- Job: the base of the turning fork that carries a lifting manipulator's arm. It joins the fork to the slew spindle and holds the slew brake.
- Datum: slew axis, underside of the part; x points to the rear.
- Spindle: 70 mm end on the axis, with a 100 mm shoulder against the underside.
- Two upright cheeks, 8 mm thick, outer faces 230 mm apart, from x = -72 to 91. A 6 mm back plate stands behind them.
- Brake caliper at 30° from x: two M8 screws at 176 mm from the axis, 47 mm either side of its centreline. Its 68 mm round body, centred 181 mm out, passes through this level and floats.
- A striker for the end stop, 60 x 6 mm, hangs below at 150°, centred 132 mm out.
- Loads: 3.4 kNm fore and aft, 1.7 kNm sideways, 245 Nm from the brake.
- Indoors, dusty. 100 a year.

The spindle, cheeks, caliper and striker all meet at one level, so one flat plate can serve them all. I cut it by laser from 20 mm S355, which welds well to the rest of the fork.

Thickness comes from the fore-and-aft moment. Half of it, 1.7 kNm, twists the plate on each side, between the spindle's shoulder and the cheek. On a section of 170 x 20 mm that is about 81 MPa of shear, without counting the back plate's help. At half the thickness the same sum gives about 310 MPa, and S355 yields at some 200 MPa in shear.

The body is 170 x 230 mm. A 30 mm wide arm runs out to 164 mm at 150° and backs the whole striker. At 30° a forked ear carries the caliper. Its notch is 71 mm wide and starts 146 mm out, which leaves at least 1 mm round the body as it floats up and down. The spindle's hole is 70.4 mm, with 0.2 mm a side for fitting before welding.

CAD program (OpenSCAD, mm):

```openscad
/* Fork floor. */

$fn = 96;

WELD_GAP = 0.4;                 // play of a boss or tube in the hole that it is welded into
CALIPER_SCREWS = [[11, -47], [11, 47]];
EAR_W = 116;
EAR_OUT = 24;
EAR_NOTCH = 71;
SLEW_DISC_D = 330;
STOP_PCD = 264;
FLOOR_T = 20;
SLEW_SPINDLE_D = 70;            // at the floor
STRIKER_ANGLE = 150;
STRIKER_LEN = 60;
SLEW_BRAKE_ANGLE = 30;
FORK_W = 230;
FORK_FRONT = -72;
FORK_REAR = 91;
BACK_T = 6;
eps = 0.1;

module oblong(x0, x1, y0, y1, radius) {
    translate([x0, y0])
        offset(r = radius) offset(delta = -radius)
            square([x1 - x0, y1 - y0]);
}

// An arm from the origin along x, with its outer corners rounded.
module arm(length, width, radius) {
    hull() {
        translate([0, -width / 2]) square([length - radius, width]);
        for (side = [-1, 1])
            translate([length - radius, side * (width / 2 - radius)]) circle(r = radius);
    }
}

// The notch and screw holes that make an arm the forked ear that a brake caliper is screwed to.
module caliper_cuts(disc_d) {
    edge = disc_d / 2;
    translate([edge + 40, 0]) rotate(180) arm(59, EAR_NOTCH, 3);
    for (screw = CALIPER_SCREWS)
        translate([edge + screw[0], screw[1]]) circle(d = 9);
}

module fork_floor() {
    tip = (STOP_PCD + STRIKER_LEN) / 2 + 2;
    difference() {
        linear_extrude(FLOOR_T) union() {
            oblong(FORK_FRONT, FORK_REAR + BACK_T + 1, -FORK_W / 2, FORK_W / 2, 2);
            rotate(STRIKER_ANGLE) arm(tip, 30, 8);
            rotate(SLEW_BRAKE_ANGLE) arm(SLEW_DISC_D / 2 + EAR_OUT, EAR_W, 10);
        }
        translate([0, 0, -eps]) linear_extrude(FLOOR_T + 2 * eps) {
            rotate(SLEW_BRAKE_ANGLE) caliper_cuts(SLEW_DISC_D);
            circle(d = SLEW_SPINDLE_D + WELD_GAP);
        }
    }
}

fork_floor();
```
